- Joins the hollow rod of an electric cylinder to a bearing swivel, so that the joint above can turn about the rod. Datum: the rod's end face, z = 0.
- Rod: 50 mm outside, with an M39 × 1.5 internal thread 22 mm deep.
- Two angular-contact bearings, bore 17 mm and 12 mm wide each, lie from z = 15 to 39. A lock nut M17 × 1, 8.7 mm high, clamps their inner rings from above.
- The hub round the bearings begins at z = 8.5 with a 34 mm opening and does not turn with the pin.
- A part bolted to the hub closes the top at z = 53.
- Load: 9.6 kN along the axis, push and pull.
- It must be held with a spanner during assembly.
- Indoors; partly in view. 180 a year.

The pin is round apart from its spanner grip, so it is turned from C45 bar.

A plug with an M39 × 1.5 thread, 20 mm long, screws into the rod until a 54 mm collar lands on its end. The collar is 8 mm high, which leaves 0.5 mm to the hub, and has two flats 50 mm apart for the spanner.

Above it a 23 mm shoulder passes through the hub's 34 mm opening and carries the lower inner ring at z = 15. When the leg pushes, that step sees 9,600 / 188 mm² = 51 MPa. The 17 mm journal takes both bearings.

When the leg pulls, the lock nut carries the load. The weakest section is then the 15.4 mm undercut that ends its thread: 186 mm², or 52 MPa. The stem ends at z = 50.5, clear of the part above.

CAD program (OpenSCAD, mm):

```openscad
// Swivel pin. Plugs the rod's end at z = 0; its stem carries the swivel's bearings.

$fn = 96;
eps = 0.01;

LEAD_IN = 0.5;  // chamfer on the collar's edges
YOKE_REACH = 50;
UNDERCUT = 1.6;  // ends a lock nut's thread; half of it lies under the bearing
UNDERCUT_W = 2;
ROD_END = 105;
PLUG_THREAD = 39;
PLUG_L = 20;
RELIEF_W = 3;
RELIEF_UNDER = 2.5;
SWIVEL_COLLAR_D = 54;
SWIVEL_COLLAR_H = 8;
SWIVEL_FLATS = 50;
SWIVEL_BEARING = [17, 40, 12];  // 7203 B
SWIVEL_SHOULDER_D = 23;
SWIVEL_SHOULDER_H = 15;
SWIVEL_THREAD_L = 11.5;
SWIVEL_H = ROD_END - YOKE_REACH;

stem = SWIVEL_BEARING[0];
journal = SWIVEL_SHOULDER_H + 2 * SWIVEL_BEARING[2];

// Point at a distance from a towards b.
function toward(a, b, distance) = a + (b - a) * distance / norm(b - a);

// Solid of revolution about Z, from [diameter, z] or [diameter, z, chamfer].
module turned(points) {
    n = len(points);
    plain = [for (p = points) [p[0] / 2, p[1]]];
    rotate_extrude()
        polygon([
            for (k = [0 : n - 1])
                each len(points[k]) > 2
                    ? [for (j = [k + n - 1, k + 1]) toward(plain[k], plain[j % n], points[k][2])]
                    : [plain[k]]
        ]);
}

// Rising points of a turned section: the relief between a journal and its lock nut's thread.
function undercut(d, z) =
    let (low = z - UNDERCUT_W / 2, high = z + UNDERCUT_W / 2)
    [[d, low], [d - UNDERCUT, low], [d - UNDERCUT, high], [d, high]];

intersection() {
    turned([
        [0, -PLUG_L],
        [PLUG_THREAD, -PLUG_L, 1],
        [PLUG_THREAD, -RELIEF_W],
        [PLUG_THREAD - RELIEF_UNDER, -RELIEF_W],
        [PLUG_THREAD - RELIEF_UNDER, 0],
        [SWIVEL_COLLAR_D, 0, LEAD_IN],
        [SWIVEL_COLLAR_D, SWIVEL_COLLAR_H, LEAD_IN],
        [SWIVEL_SHOULDER_D, SWIVEL_COLLAR_H],
        [SWIVEL_SHOULDER_D, SWIVEL_SHOULDER_H],
        [stem, SWIVEL_SHOULDER_H],
        each undercut(stem, journal),
        [stem, journal + SWIVEL_THREAD_L, 0.8],
        [0, journal + SWIVEL_THREAD_L]
    ]);
    cube([SWIVEL_FLATS, 2 * SWIVEL_COLLAR_D, 4 * SWIVEL_H], center = true);
}
```
